Three identical small motors drive each robot, so we need 3,000 housings a year.

Datum: the face toward the reducer, on the shaft's axis. Depths run back from it.

- **Reducer:** flange 56 mm square; M4 screws on a 46 mm square, put in from the motor's side.
- **Bearing shield:** 52 mm diameter, enters 3 mm.
- **Stator:** 50 mm diameter, depth 9 to 17 mm, bonded in; windings 46.8 mm across, 4 mm longer at each end. Air gap to the rotor: 0.6 mm.
- **Rear bearing 688:** 16 mm, depth 23 to 28 mm.
- **Encoder board:** at 33.5 mm, two M2.5 screws 26 mm apart.
- **Dust cap:** 54 mm diameter, against the back at 27 mm, two M3 screws 41 mm apart on the same line.
- **Motor leads:** leave at radius 21 mm, 110° from that line.

The torque is 0.25 N m. About 16 W of heat must get out at full rating, without a fan.

With an air gap of only 0.6 mm, rotor and stator must share one axis. I therefore bore the bearing seat, the 50.06 mm stator seat and the 52 mm pilot from the same side. The 0.03 mm round the stator is for the adhesive, and a step to 48.6 mm sets its depth.

The body is die-cast in A380, which conducts heat well and gives the ribs and posts in one shot. The wall round the stator is about 2 mm, so heat has a short way out to eight ribs that stand 2 mm proud. Still air takes little of it there: the outside, ribs included, is about 60 cm², which at 10 W/m²K and 50 K above the air sheds 3 W. The other 13 W must leave through the flange, by way of the reducer and its bracket to the chassis. I estimate 2 K/W for that way, which puts the housing 26 K above the chassis. This has to be measured in a closed robot at full rating before the die is cut, and the motor must not run at full rating off its reducer.

The flange is 5 mm thick with four 4.5 mm holes. The back wall is 4 mm, less than the bearing needs, so a boss 2.5 mm high deepens it there.

Two posts carry the encoder board. The cap's M3 threads and a 5.5 mm hole for the leads go through the back wall.

CAD program (build123d, mm):

```python
"""Motor housing."""

import math
from build123d import *

CLEAR = {2.5: 2.7, 3: 3.4, 4: 4.5, 5: 5.5}
SLIDING = 0.01
FLANGE, FLANGE_R, TIE_PITCH = 56, 5, 46  # the reducer's square flange
SMALL = (8, 16, 5, 10.6)
STATOR_D = 50
PILOT_D = 52
PILOT_IN = 3
STACK_Z, ROOM_Z, BACK_Z, BOSS_Z, ENCODER_Z = -17, -23, -27, -29.5, -33.5
ROOM_D, SHAFT_HOLE, MOTOR_FLANGE_T, FINS = 48.6, 13, 5, 8
LEAD_R, LEAD_ANGLE = 21, 110
ENCODER_SCREW_X = 13
CAP_SCREW_X = 20.5
DOWN = (Align.CENTER, Align.CENTER, Align.MAX)


def polar(r, degrees):
    return Vector(r * math.cos(math.radians(degrees)), r * math.sin(math.radians(degrees)))


FLIP = Rot(0, 180, 0)


def half_section(points):
    """Half the section of a round piece, from radii and heights."""
    with BuildSketch(Plane.XZ) as section:
        Polygon(*points, align=None)
    return section.sketch


PITCH = {2.5: 0.45, 3: 0.5, 4: 0.7, 5: 0.8, 6: 1}


def blind_thread(d, depth):
    """A tapped hole down from z = 0, with the tap drill's run-on and point."""
    core, end = (d - PITCH[d]) / 2, depth + 2 * PITCH[d]
    with BuildPart() as hole:
        revolve(half_section([(0, 0), (d / 2, 0), (d / 2, -depth), (core, -depth), (core, -end), (0, -end - 0.6 * core)]), Axis.Z)
    return hole.part


def turned(outline, bore=()):
    """A round piece from its outline and its bore, both from below upward."""
    bore = bore or [(0, outline[0][1]), (0, outline[-1][1])]
    with BuildPart() as part:
        revolve(half_section([*outline, *bore[::-1]]), Axis.Z)
    return part.part


SMALL_SEAT = SMALL[1] + SLIDING
MOTOR_BORE = [(SHAFT_HOLE / 2, BOSS_Z), (SHAFT_HOLE / 2, ROOM_Z - SMALL[2]), (SMALL_SEAT / 2, ROOM_Z - SMALL[2]), (SMALL_SEAT / 2, ROOM_Z - 0.4), (SMALL[1] / 2 + 0.4, ROOM_Z), (ROOM_D / 2, ROOM_Z),
              (ROOM_D / 2, STACK_Z), (STATOR_D / 2 + 0.03, STACK_Z), (STATOR_D / 2 + 0.03, -PILOT_IN - 0.3), (STATOR_D / 2 + 0.3, -PILOT_IN), (PILOT_D / 2, -PILOT_IN), (PILOT_D / 2, -0.3), (PILOT_D / 2 + 0.3, 0)]


def housing_casting():
    with BuildPart() as housing:
        with BuildSketch():
            RectangleRounded(FLANGE, FLANGE, FLANGE_R)
        extrude(amount=-MOTOR_FLANGE_T, taper=2)
        with Locations((0, 0, -MOTOR_FLANGE_T)):
            Cone(26.8, 27.2, -BACK_Z - MOTOR_FLANGE_T, align=DOWN)
        fillet(housing.edges().filter_by(GeomType.CIRCLE).sort_by(SortBy.RADIUS)[-1], 0.5)
        with BuildSketch(Plane.XY.offset(-MOTOR_FLANGE_T)):  # cooling ribs
            with PolarLocations(27.2, FINS, 180 / FINS):
                Rectangle(4, 3)
        extrude(amount=BACK_Z + MOTOR_FLANGE_T + 1, taper=1.2)
        with Locations((0, 0, BACK_Z)):
            Cone(11, 11.2, BACK_Z - BOSS_Z, align=DOWN)
            with GridLocations(2 * ENCODER_SCREW_X, 0, 2, 1):  # posts of the encoder board
                Cone(2.7, 3, BACK_Z - ENCODER_Z, align=DOWN)
        fillet([e for e in housing.edges() if abs(e.center().Z - BACK_Z) < 0.01 and math.hypot(e.center().X, e.center().Y) < CAP_SCREW_X], 0.6)
    return housing.part


LEAD, LEAD_HOLE, ENCODER_THREAD = polar(LEAD_R, LEAD_ANGLE), 5.5, 5.5

with BuildPart() as housing:
    add(housing_casting())
    add(turned(MOTOR_BORE), mode=Mode.SUBTRACT)  # seats of bearing 688, stator and shield
    with GridLocations(TIE_PITCH, TIE_PITCH, 2, 2):
        Cylinder(CLEAR[4] / 2, MOTOR_FLANGE_T, align=DOWN, mode=Mode.SUBTRACT)
    with BuildSketch(Plane.XY.offset(BACK_Z)):
        with GridLocations(2 * CAP_SCREW_X, 0, 2, 1):
            Circle(1.5)
        with Locations(LEAD):
            Circle(LEAD_HOLE / 2)
    extrude(amount=ROOM_Z - BACK_Z, mode=Mode.SUBTRACT)
    with Locations(*[Pos(side * ENCODER_SCREW_X, 0, ENCODER_Z) * FLIP for side in (-1, 1)]):
        add(blind_thread(2.5, ENCODER_THREAD), mode=Mode.SUBTRACT)

result = housing.part
```
